- Job: marks the zero position of a turning table by passing through a slotted light switch that stands on the fixed base.
- Datum: the table's axis and its flat underside.
- Switch: its slot is 4 mm wide, centred at radius 105, and runs along the direction of travel. The mouth is 6 mm below the underside and the slot's floor 13.5 mm below.
- The flag must enter the slot by 4 to 6 mm and touch nothing.
- Table: two M3 threads, 7 deep, at radius 95, 5 mm either side of the flag's centreline.
- Room: a fixed clamp ring ends at radius 80, and a gear's bore begins at radius 115.
- No load but its own weight; indoors, shaken at 1 g.
- Five a year.

The flag has to get from a flat underside down into a narrow slot, so it is an angle: a foot with two screw holes and a blade that hangs at radius 105. Laser-cut and bent 1 mm aluminium sheet does this with one bend.

The blade reaches 11 mm down. That is 5 mm into the slot, with 2.5 mm left above its floor. At 1 mm thick it has 1.5 mm on each side at its middle. It is flat, not curved, so the ends of its 20 mm width lie about 0.5 mm further out and still pass with about 1 mm.

The foot reaches 16 mm inward from the blade's middle, to radius 89, clear of the clamp ring. The 3.4 mm holes lie well away from the bend, so the screw heads sit on flat metal.

The model, in CadQuery:

```python
"""Zero flag, drawn upside down: z = 0 is the face against the table's underside, and the blade, which hangs in use, points to +z.
The table's axis lies at x = -105, so +x points outward."""

import cadquery as cq

M3_CLEARANCE = 3.4
FLAG_T = 1
FLAG_W = 20
FLAG_FOOT = 16
FLAG_DROP = 11
FLAG_HOLES = [(-10, -5), (-10, 5)]


def angle_section(foot, leg, t):
    """A bent angle in the xz plane: the foot lies on z = 0 toward -x, the leg stands on x = 0. Its inside radius is t."""
    return (
        cq.Workplane("XZ")
        .moveTo(-foot, 0)
        .lineTo(-1.5 * t, 0)
        .tangentArcPoint((t / 2, 2 * t), relative=False)
        .lineTo(t / 2, leg)
        .lineTo(-t / 2, leg)
        .lineTo(-t / 2, 2 * t)
        .tangentArcPoint((-1.5 * t, t), relative=False)
        .lineTo(-foot, t)
        .close()
    )


flag = (
    angle_section(FLAG_FOOT, FLAG_DROP, FLAG_T)
    .extrude(FLAG_W / 2, both=True)
    .copyWorkplane(cq.Workplane("XY", origin=(0, 0, FLAG_T)))
    .pushPoints(FLAG_HOLES)
    .hole(M3_CLEARANCE, FLAG_T)
)

result = flag
```
